We need 10,000 housings a year for a spring-return valve actuator. From valve face and shaft axis, the cylinder axis lies 39.5 mm up and takes two 50 mm pistons; end caps close it 54 mm each side, with M5 screws on 41 x 68. The valve uses four M6 on a 50 mm circle and a 35 x 3 spigot; the top face, at 80 mm, has four M5 on 80 x 30.

The shaft runs in a 25 mm bore below and a 19.5 mm bush seated at 65 mm. Its cam sweeps a 32 mm circle between 52.5 and 63 mm. Two M6 stop screws enter from the front, 9.5 mm either side, 59.5 mm up, loaded up to 3,900 N. A rear plate feeds the middle chamber and vents both ends through 8 mm pockets, 12 mm either side, 62.5 mm up; two M4 screws hold it, 25 mm either side, 72 mm up. Air reaches 8 bar, in damp rooms.

Everything here is a straight cylinder with holes from six sides, so I extrude the section in 6063-T6, saw it and machine it. Anodising protects it in damp rooms and gives the seals a hard bore.

The section is 53 x 80 mm with a 60 mm bulge round the bore. That leaves a 5 mm wall, which sees only 0.8 x 25 / 5 = 4 MPa, while the flat sides above the bulge give the stop screws and rear plate a seat.

Both end chambers must vent to one place at the back. A 4 mm passage runs through the extrusion beside the bore, and a slanted 3 mm hole near each end joins it to the chamber. A 0.8 mm deep scallop sinks the lip of each hole, so a piston seal can pass it at assembly.

A 33 mm room under the top wall lets the cam turn right round. The cylinder bore cuts into the stop screws' holes from below, which leaves them 6 mm of thread all round and about 9 mm on the upper side. A 90 degree cone at each mouth takes a sealing ring.

The model, in build123d:

```python
"""Body."""

from math import cos, radians, sin, tan
from build123d import *

M4 = (4, 0.7, 3.3)
M5 = (5, 0.8, 4.2)
M6 = (6, 1, 5)
DRILL_POINT, TAP_RUNOUT, COUNTERSINK = 140, 2.5, 0.3
BODY_L, BODY_W, BODY_H, BODY_CORNER = 108, 53, 80, 1.5
AXIS_Z, BULGE_R, BULGE_BLEND = 39.5, 30, 2
BORE, BORE_LEAD, LEAD_ANGLE = 50, 1, 30
CAP_HOLES = (41, 68)
CAP_THREAD = 10.5
TOP_HOLES = (80, 30)  # VDI/VDE 3845 AA1
TOP_THREAD = 8  # VDI/VDE 3845
TOP_RECESS_D = 22
TOP_RECESS_DEPTH = 1
FLANGE_PCD, FLANGE_THREAD, CENTRING_D, CENTRING_DEPTH = 50, 9, 35, 3  # ISO 5211 F05
LOWER_BORE, SHAFT_BORE_LEAD, TOP_HOLE = 25, 1, 16.5
UPPER_BORE, UPPER_BORE_TOP, UPPER_BORE_LEAD = 19.5, 77.6, 0.6  # one seat for the upper bush and the O-ring above it
THRUST_FACE_D, THRUST_FACE_Z = 24, 65
CAM_ROOM_D, CAM_ROOM_Z = 33, 63.5  # the cam turns right round in it while the racks are wound in
STOP_PITCH, STOP_Z = 19, AXIS_Z + 20
STOP_FACE_D, STOP_FACE_DEPTH = 13.5, 0.8
STOP_GLAND_D, STOP_HOLE_DEPTH = 8.8, 18  # a 90 degree cone, narrower than the nut's face, crushes the O-ring down to the root of the screw's thread
STOP_GLAND_DEPTH = (STOP_GLAND_D - M6[0]) / 2
AIR_D, FEED_Z, VENT_Z = 4, 60.5, 64.5  # port 2 feeds the middle chamber, port 4 vents the springs
PASSAGE_Y, PASSAGE_Z = 19.5, 66
BREATHER_D, BREATHER_X, BREATHER_ANGLE, BREATHER_DEPTH = 3, 51.5, 30, 9
SCALLOP_D, SCALLOP_SINK, SCALLOP_L = 16, 0.8, 4  # sinks each breather's lip below the passing piston seal, and ramps out
PLUG_SEAT_D = 5
PLUG_SEAT_DEPTH = 4.5
PORT_PITCH = 24
PLATE_SCREW_PITCH, PLATE_SCREW_Z, PLATE_THREAD = 50, 72, 10
UP = (Align.CENTER, Align.CENTER, Align.MIN)
DOWN = (Align.CENTER, Align.CENTER, Align.MAX)


def slope(angle):
    return tan(radians(angle))


def turned(points):
    """A solid of revolution about z from (radius, z) corners."""
    with BuildPart() as solid:
        with BuildSketch(Plane.XZ):
            with BuildLine():
                Polyline(*points, close=True)
            make_face()
        revolve(axis=Axis.Z)
    return solid.part


def drilled(d, depth):
    """A drilled hole with its point, from z = 0 down."""
    return turned([(0, 0), (d / 2, 0), (d / 2, -depth), (0, -depth - d / 2 / slope(DRILL_POINT / 2))])


def tapped(thread, depth, drill_depth=None, flat=False):
    """A countersunk tapped hole, from z = 0 down."""
    r, core = thread[0] / 2, thread[2] / 2
    floor = drill_depth or depth + TAP_RUNOUT
    point = 0 if flat else core / slope(DRILL_POINT / 2)
    return turned([(0, 0), (r + COUNTERSINK, 0), (r, -COUNTERSINK), (r, -depth), (core, -depth), (core, -floor), (0, -floor - point)])


TOP = Plane.XY.offset(BODY_H)
BOTTOM = Plane(origin=(0, 0, 0), x_dir=(1, 0, 0), z_dir=(0, 0, -1))
FRONT = Plane(origin=(0, -BODY_W / 2, 0), x_dir=(1, 0, 0), z_dir=(0, -1, 0))
BACK = Plane(origin=(0, BODY_W / 2, 0), x_dir=(-1, 0, 0), z_dir=(0, 1, 0))
ENDS = [Plane(origin=(s * BODY_L / 2, 0, AXIS_Z), x_dir=(0, s, 0), z_dir=(s, 0, 0)) for s in (1, -1)]
TO_PASSAGE = Vector(0, PASSAGE_Y, PASSAGE_Z - AXIS_Z).normalized()


def breather(side):
    """Where the slanted hole from a spring chamber to the passage starts, and its direction."""
    way = TO_PASSAGE * cos(radians(BREATHER_ANGLE)) - Vector(side, 0, 0) * sin(radians(BREATHER_ANGLE))
    return Vector(side * BREATHER_X, 0, AXIS_Z) + TO_PASSAGE * BORE / 2, way


def scallop_centre(side):
    """The middle of the ball that ends the scallop round a breather."""
    return Vector(side * (BODY_L / 2 - SCALLOP_L), 0, AXIS_Z) + TO_PASSAGE * ((BORE - SCALLOP_D) / 2 + SCALLOP_SINK)


def body_section(bore=BORE):
    """The extrusion, in (y, z)."""
    with BuildSketch() as section:
        with Locations((0, BODY_H / 2)):
            RectangleRounded(BODY_W, BODY_H, BODY_CORNER)
        with Locations((0, AXIS_Z)):
            Circle(BULGE_R)
        fillet([v for v in section.vertices() if abs(abs(v.X) - BODY_W / 2) < 0.01 and abs(v.Y - AXIS_Z) < BULGE_R], BULGE_BLEND)
        with Locations((0, AXIS_Z)):
            Circle(bore / 2, mode=Mode.SUBTRACT)
        with Locations((PASSAGE_Y, PASSAGE_Z)):
            Circle(AIR_D / 2, mode=Mode.SUBTRACT)
    return section.sketch


lead, upper_lead = SHAFT_BORE_LEAD * slope(LEAD_ANGLE), UPPER_BORE_LEAD * slope(LEAD_ANGLE)
shaft_bore = turned([
    (0, 0), (CENTRING_D / 2, 0), (CENTRING_D / 2, CENTRING_DEPTH), (LOWER_BORE / 2 + lead, CENTRING_DEPTH),
    (LOWER_BORE / 2, CENTRING_DEPTH + SHAFT_BORE_LEAD), (LOWER_BORE / 2, AXIS_Z), (CAM_ROOM_D / 2, AXIS_Z),
    (CAM_ROOM_D / 2, CAM_ROOM_Z), (THRUST_FACE_D / 2, CAM_ROOM_Z), (THRUST_FACE_D / 2, THRUST_FACE_Z),
    (UPPER_BORE / 2 + upper_lead, THRUST_FACE_Z), (UPPER_BORE / 2, THRUST_FACE_Z + UPPER_BORE_LEAD),
    (UPPER_BORE / 2, UPPER_BORE_TOP), (TOP_HOLE / 2, UPPER_BORE_TOP), (TOP_HOLE / 2, BODY_H), (0, BODY_H)])
stop_hole = turned([
    (0, STOP_FACE_DEPTH), (STOP_FACE_D / 2, STOP_FACE_DEPTH), (STOP_FACE_D / 2, -STOP_FACE_DEPTH), (STOP_GLAND_D / 2, -STOP_FACE_DEPTH),
    (M6[0] / 2, -STOP_FACE_DEPTH - STOP_GLAND_DEPTH), (M6[0] / 2, -STOP_HOLE_DEPTH), (0, -STOP_HOLE_DEPTH)])
with BuildPart() as scallop:
    Sphere(SCALLOP_D / 2)
    Cylinder(SCALLOP_D / 2, SCALLOP_D, align=UP)
cap_hole, top_hole, plate_hole = tapped(M5, CAP_THREAD), tapped(M5, TOP_THREAD), tapped(M4, PLATE_THREAD)
flange_hole, vent = tapped(M6, FLANGE_THREAD), drilled(AIR_D, BODY_W / 2 - PASSAGE_Y)
section = body_section()
with BuildPart() as body:
    with BuildSketch(Plane.YZ):
        add(section)
    extrude(amount=BODY_L / 2, both=True)
    add(shaft_bore, mode=Mode.SUBTRACT)
    for side, end in zip((1, -1), ENDS):
        with Locations(end):
            Cone(BORE / 2, BORE / 2 + BORE_LEAD * slope(LEAD_ANGLE), BORE_LEAD, align=DOWN, mode=Mode.SUBTRACT)
            with GridLocations(*CAP_HOLES, 2, 2):
                add(cap_hole, mode=Mode.SUBTRACT)
            with Locations((side * PASSAGE_Y, PASSAGE_Z - AXIS_Z)):
                Cylinder(PLUG_SEAT_D / 2, PLUG_SEAT_DEPTH, align=DOWN, mode=Mode.SUBTRACT)
        with Locations(Plane(origin=scallop_centre(side), x_dir=-TO_PASSAGE, z_dir=end.z_dir)):
            add(scallop.part, mode=Mode.SUBTRACT)
        start, way = breather(side)
        with Locations(Plane(origin=start, z_dir=way)):
            Cylinder(BREATHER_D / 2, 2 * BREATHER_DEPTH, mode=Mode.SUBTRACT)
    with Locations(TOP):
        Cylinder(TOP_RECESS_D / 2, TOP_RECESS_DEPTH, align=DOWN, mode=Mode.SUBTRACT)
        with GridLocations(*TOP_HOLES, 2, 2):
            add(top_hole, mode=Mode.SUBTRACT)
    with Locations(BOTTOM):
        with PolarLocations(FLANGE_PCD / 2, 4, start_angle=45):
            add(flange_hole, mode=Mode.SUBTRACT)
    with Locations(FRONT):
        with Locations((-STOP_PITCH / 2, STOP_Z), (STOP_PITCH / 2, STOP_Z)):
            add(stop_hole, mode=Mode.SUBTRACT)
    with Locations(BACK):
        with Locations((-PORT_PITCH / 2, FEED_Z)):
            Cylinder(AIR_D / 2, BODY_W / 2, align=DOWN, mode=Mode.SUBTRACT)
        with Locations((PORT_PITCH / 2, VENT_Z)):
            add(vent, mode=Mode.SUBTRACT)
        with Locations((-PLATE_SCREW_PITCH / 2, PLATE_SCREW_Z), (PLATE_SCREW_PITCH / 2, PLATE_SCREW_Z)):
            add(plate_hole, mode=Mode.SUBTRACT)

result = body.part
```
